Hold down a 12 kg starter battery on a site machine's steel tray, against jolts of 2 g upward. The case is 207 mm long, 175 mm wide and 175 mm high, with a flat lid whose terminal wells begin 52 mm from the centre toward one end; angles on the tray already stop it from sliding. Two M8 bolts rise beside the case, 105 mm either side of its centre across the width. Expect wash water and some acid mist, and 40 machines a year.

A flat bar across the middle of the lid, drawn down by the two bolts, is enough. It is 30 mm wide, so its edge stays 37 mm from the terminal wells, and its rounded ends leave no corners to catch a hand or a cable.

A 2 g jolt lifts with 12 x 9.81 x 2 = 235 N. If the lid pushes only at mid-span, the bar bends with 235 x 210 / 4 = 12.4 Nm. At 5 mm thick that is 99 MPa, well under the 235 MPa yield of S235; at 3 mm it would be 275 MPa, and the bar would stay bent.

It is laser-cut with two 9 mm holes 210 mm apart, then tumbled, zinc plated against the damp and powder coated all over, about 0.08 mm thick. Zinc alone misses the need, since the battery's acid mist eats it and the steel then rusts. The coat narrows the holes to about 8.84 mm, which still clears the M8 bolts. These are tightened from under the tray, so that nothing turns on the coat and scrapes it through.

The part in FreeCAD (millimetres):

```python
"""Battery clamp, zinc plated and then powder coated all over against acid mist."""

import FreeCAD as App
import Part
from FreeCAD import Vector

SIDES = (-1, 1)  # left, right
CLEAR = {3: 3.4, 4: 4.5, 6: 6.6, 8: 9, 10: 11, 12: 13.5}  # clearance holes
BATTERY_BOLT_Y = 105
BATTERY_CLAMP_T = 5


def make_battery_clamp():
    r = 30 / 2
    y = BATTERY_BOLT_Y
    outline = Part.Wire([
        Part.LineSegment(Vector(r, -y, 0), Vector(r, y, 0)).toShape(),
        Part.Arc(Vector(r, y, 0), Vector(0, y + r, 0), Vector(-r, y, 0)).toShape(),
        Part.LineSegment(Vector(-r, y, 0), Vector(-r, -y, 0)).toShape(),
        Part.Arc(Vector(-r, -y, 0), Vector(0, -y - r, 0), Vector(r, -y, 0)).toShape(),
    ])
    clamp = Part.Face(outline).extrude(Vector(0, 0, BATTERY_CLAMP_T))
    holes = [
        Part.makeCylinder(CLEAR[8] / 2, BATTERY_CLAMP_T + 2, Vector(0, s * BATTERY_BOLT_Y, -1))
        for s in SIDES
    ]
    return clamp.cut(holes)


result = make_battery_clamp()
Part.show(result)
```
